- One of two identical legs that join a unicycle's saddle post to its wheel bearings. 40,000 a year.
- Heights are from the axle; widths are from the wheel's middle plane.
- Foot: holds a bearing housing of 42 mm outside diameter, centred on the axle. The housing's 45 mm rim rests on the leg's outer face, 49 mm out.
- Top: with its twin, grips a 20 mm round post standing on the middle plane. An M8 bolt crosses both legs and the post at 440 mm. Tightening it must remove the post's play.
- Tyre: 600 mm across, 44 mm wide; keep 5 mm clear.
- Spokes reach 37 mm out; the crank starts at 52 mm.
- Loads without permanent set: 1,250 N down at the bolt. Separately, a push on the saddle puts 150 N sideways and 2,380 N up or down on the foot.
- Outdoors, in rain and grit.

The leg must pass round the tyre and end up against a narrow post, so it is one strip with two changes of direction: a flat leg, a shoulder sloping at 42 degrees and a half-round neck. Pressing 5 mm S355 does this in one piece, and one tool serves both sides.

The leg is 38 mm wide. The sideways case gives 150 N x 287 mm = 43 Nm at the knee, or 272 MPa, plus 13 MPa along the leg. At 4 mm thick, bending alone would pass 355 MPa. The knee's inside radius is 10 mm.

The shoulder clears the tyre by about 17 mm. The neck stops 1 mm short of the middle plane, so a 2 mm gap remains for the bolt to squeeze. A flat 1.5 mm deep is coined there, because a bolt head would rock on the round.

The foot widens to a 58 mm eye, leaving 7.9 mm of steel round the housing's hole. The blade is chromed after the housing is welded in.

The model, in FreeCAD:

```python
"""Fork blade."""

from math import atan2, cos, hypot, radians, sin, sqrt, tan

import FreeCAD as App
import Part
from FreeCAD import Vector

HOUSING_D = 42
SLIP = 0.2
BLADE_W, BLADE_T, BLADE_AT, BLADE_EYE_D, BLADE_EYE_BLEND = 38, 5, 44, 58, 30  # eye
KNEE_H, KNEE_R, SHOULDER_ANGLE, NECK_TOP, NECK_GAP, CREASE_R = 287, 10, 42, 474, 2, 10
POST_D = 20
BOLT_H = 440
BOLT_HOLE = 8.4
SPOT_D, SPOT_DEPTH = 17, 1.5  # a flat seat coined on the neck for the bolt's head or washer
NECK_R = POST_D / 2 + 0.1


def blade_form(skin):
    """All that lies behind a blade's inner face, grown by skin: flat leg, sloping shoulder and half-round neck."""
    slope, back = tan(radians(SHOULDER_ANGLE)), -2 * POST_D
    knee, top = (KNEE_H + skin * tan(radians(SHOULDER_ANGLE / 2)), BLADE_AT + skin), NECK_TOP + 10
    side = [(-BLADE_EYE_D, back), (knee[0] + (knee[1] - back) / slope, back), knee, (-BLADE_EYE_D, knee[1])]
    profile = Part.makePolygon([Vector(-BLADE_EYE_D, y, z) for y, z in side + side[:1]])
    leg = Part.Face(profile).extrude(Vector(2 * BLADE_EYE_D, 0, 0))
    knee_mid = Vector(0, knee[0], knee[1])
    knee_edge = min(leg.Edges, key=lambda e: e.CenterOfMass.distanceToPoint(knee_mid))
    leg = leg.makeFillet(KNEE_R + skin, [knee_edge])
    neck = Part.makeCylinder(NECK_R + skin, top - KNEE_H, Vector(0, KNEE_H, 0), Vector(0, 1, 0))
    form = leg.fuse(neck)
    crease = [e for e in form.Edges if isinstance(e.Curve, Part.Ellipse)]
    return form.makeFillet(CREASE_R + BLADE_T - skin, crease)


def blade_outline():
    z, r, x = NECK_GAP / 2, BLADE_EYE_D / 2, BLADE_W / 2
    # centre of the blend that touches both the eye and the strip's side
    cx = x + BLADE_EYE_BLEND
    cy = sqrt((r + BLADE_EYE_BLEND) ** 2 - cx**2)
    half = atan2(cy, cx) / 2
    ex, ey = cx * r / hypot(cx, cy), cy * r / hypot(cx, cy)
    mx, my = cx - BLADE_EYE_BLEND * cos(half), cy - BLADE_EYE_BLEND * sin(half)

    eye = Part.Arc(Vector(-ex, ey, z), Vector(0, -r, z), Vector(ex, ey, z)).toShape()
    right = Part.Arc(Vector(ex, ey, z), Vector(mx, my, z), Vector(x, cy, z)).toShape()
    strip = Part.makePolygon(
        [Vector(x, cy, z), Vector(x, NECK_TOP, z), Vector(-x, NECK_TOP, z), Vector(-x, cy, z)]
    )
    left = Part.Arc(Vector(-x, cy, z), Vector(-mx, my, z), Vector(-ex, ey, z)).toShape()
    outline = Part.Wire([eye, right] + strip.Edges + [left])
    return Part.Face(outline).extrude(Vector(0, 0, 2 * BLADE_AT))


blade = blade_form(BLADE_T).cut(blade_form(0)).common(blade_outline())

bolt_hole = Part.makeCylinder(BOLT_HOLE / 2, BLADE_AT, Vector(0, BOLT_H, 0))
spot = Part.makeCylinder(SPOT_D / 2, BLADE_AT, Vector(0, BOLT_H, NECK_R + BLADE_T - SPOT_DEPTH))
housing_hole = Part.makeCylinder((HOUSING_D + SLIP) / 2, 2 * BLADE_AT)
blade = blade.cut(bolt_hole).cut(spot).cut(housing_hole)

result = blade
Part.show(result)
```
